One part carries a bath's whole control head and closes the tank's rear. Datum: pump shaft (6 mm); x forward, in mm.

- Deck screws M4: (-105, ±132), (53, ±132), on 1 mm rings over a sponge seal.
- Tank opening: from x -90, y ±92. Room: x -145 to 80, y ±142.
- Vapour-tight tubes: 12.7 at (-111, -68); 3.2 at (-65, ±58); two 12.7 dropping at (-28, ±42), bent at 25 radius from axes 7.35 above the top.
- Pump posts M4: radius 38, at 60°, 180°, 300°; adjustable.
- M8 sensors: (-10, 58.5), (-48.7, 27.5), (27, 58). M10 heater glands: (-57, ±11).
- Motor (1.3 kg) on press nuts, shank 5.4: (-35, 58), (-35, -14), (35, -14), (35, 42).
- Tray posts 7.1: (-105, ±26), (29, 20). Earth stud 4: (-77, 0).
- Riser, a 1 mm stainless frame spot-welded on top, which stiffens the plate: 178 x 168 about (-39, 0), edges turned up 14.5. The two bent tubes come from the rear through gaps in its turned-up edge and lie on its flat rim.
- -40 to 200 °C, wet vapour.
- 2,500 a year.

Everything in the head meets at this plate, so one laser program cuts all 26 openings and fixes their positions to each other. It stays flat, without bends, to sit evenly on its seal. I chose 1.5 mm 304 stainless: it stands the vapour, and tubes can be welded into it.

The plate is 210 x 280 mm with 10 mm corners, and ends 1 mm short of the room's front limit.

The two large tubes are still in their bend where they cross the plate. A round hole would leave a wide gap, so each opening follows the slanting tube, about 21.5 mm long and 13 mm wide. A weld can then close it all round. The upright tubes have round holes only 0.1 mm over size.

The holes for the post screws are 5.2 mm, which lets the posts shift by 0.6 mm. The pump needs this to follow the welded tube at (-28, 42), which enters its cover with only 0.1 mm of play all round; it can't be used to centre the pump on the shaft. The shaft itself has an 8.2 mm hole and runs free by about 1.1 mm.

The model, in CadQuery:

```python
"""Mounting plate. x runs forward from the cabinet's back and z up from the bench; the pump shaft, the brief's datum, is at x 145, y 0."""

from math import cos, radians, sin, sqrt
import cadquery as cq

DECK_Z = 500
SHEET_T = 1.5
CABLE_AT = (34, -68)
M4_CLEAR = 4.5
M4_WIDE = 5.2
CLINCH = {4: (5.4, 7.9, 2), 6: (8.7, 11, 4)}  # shank, body, height
AXIS_X = 145  # the pump shaft
LEG_Y = 11
HEATER_LEG_X = 88
PLATE_X, PLATE_W = (14, 224), 280
STOP_T = 1
PLATE_Z = DECK_Z + STOP_T
PLATE_TOP = PLATE_Z + SHEET_T
PLATE_SCREWS = [(x, y) for x in (40, 198) for y in (-132, 132)]
RISER_T = 1
PORT_TUBE = (12.7, 0.9, 25)
PORT_Y = 42
PORT_DROP_X = 117
PORT_Z = PLATE_TOP + RISER_T + PORT_TUBE[0] / 2  # the tubes lie on the riser's rim
THIN_TUBE = (3.2, 0.7, 7)
THIN_Y = 58
THIN_DROP_X = 80
POSTS = [(AXIS_X + 38 * cos(radians(a)), 38 * sin(radians(a))) for a in (60, 180, 300)]
MOTOR_POSTS = [(AXIS_X + x, y) for x, y in ((-35, 58), (-35, -14), (35, -14), (35, 42))]
HEATER_LEGS = [(HEATER_LEG_X, y) for y in (-LEG_Y, LEG_Y)]
PROBE_AT, BULB_AT, FLOAT_AT, PLATE_EARTH = (135, 58.5), (96.3, 27.5), (172, 58), (68, 0)
TRAY_SCREWS = [(40, -26), (40, 26), (174, 20)]


def port_hole(y):
    """Follows the tube's bend through the plate, so that a weld closes it all round."""
    r, bend, rim = PORT_TUBE[0] / 2 + 0.15, PORT_TUBE[2], []
    for turn in map(radians, range(-30, 331, 30)):
        height = bend - PORT_Z + (PLATE_Z if cos(turn) > -0.1 else PLATE_TOP)
        rim.append((PORT_DROP_X - bend + sqrt((bend + r * cos(turn)) ** 2 - height ** 2), y + r * sin(turn)))
    outline = cq.Workplane("XY", origin=(0, 0, PLATE_Z)).moveTo(*rim[0])
    for k in range(0, 12, 2):
        outline = outline.threePointArc(rim[k + 1], rim[k + 2])
    return outline.close().extrude(SHEET_T)


plate = (
    cq.Workplane("XY", origin=(0, 0, PLATE_Z))
    .moveTo(sum(PLATE_X) / 2, 0)
    .rect(PLATE_X[1] - PLATE_X[0], PLATE_W)
    .extrude(SHEET_T)
    .edges("|Z")
    .fillet(10)
)
for y in (-PORT_Y, PORT_Y):
    plate = plate.cut(port_hole(y))

result = (
    plate.faces(">Z")
    .workplane(origin=(0, 0, PLATE_TOP))
    .pushPoints(PLATE_SCREWS)
    .hole(M4_CLEAR)
    .pushPoints([CABLE_AT])
    .hole(PORT_TUBE[0] + 0.1)
    .pushPoints([(THIN_DROP_X, y) for y in (-THIN_Y, THIN_Y)])
    .hole(THIN_TUBE[0] + 0.1)
    .pushPoints([(AXIS_X, 0), PROBE_AT, BULB_AT, FLOAT_AT])
    .hole(8.2)
    .pushPoints(HEATER_LEGS)
    .hole(10.2)
    .pushPoints(POSTS)
    .hole(M4_WIDE)
    .pushPoints(MOTOR_POSTS)
    .hole(CLINCH[4][0])
    .pushPoints(TRAY_SCREWS)
    .hole(7.1)
    .pushPoints([PLATE_EARTH])
    .hole(4)
)
```
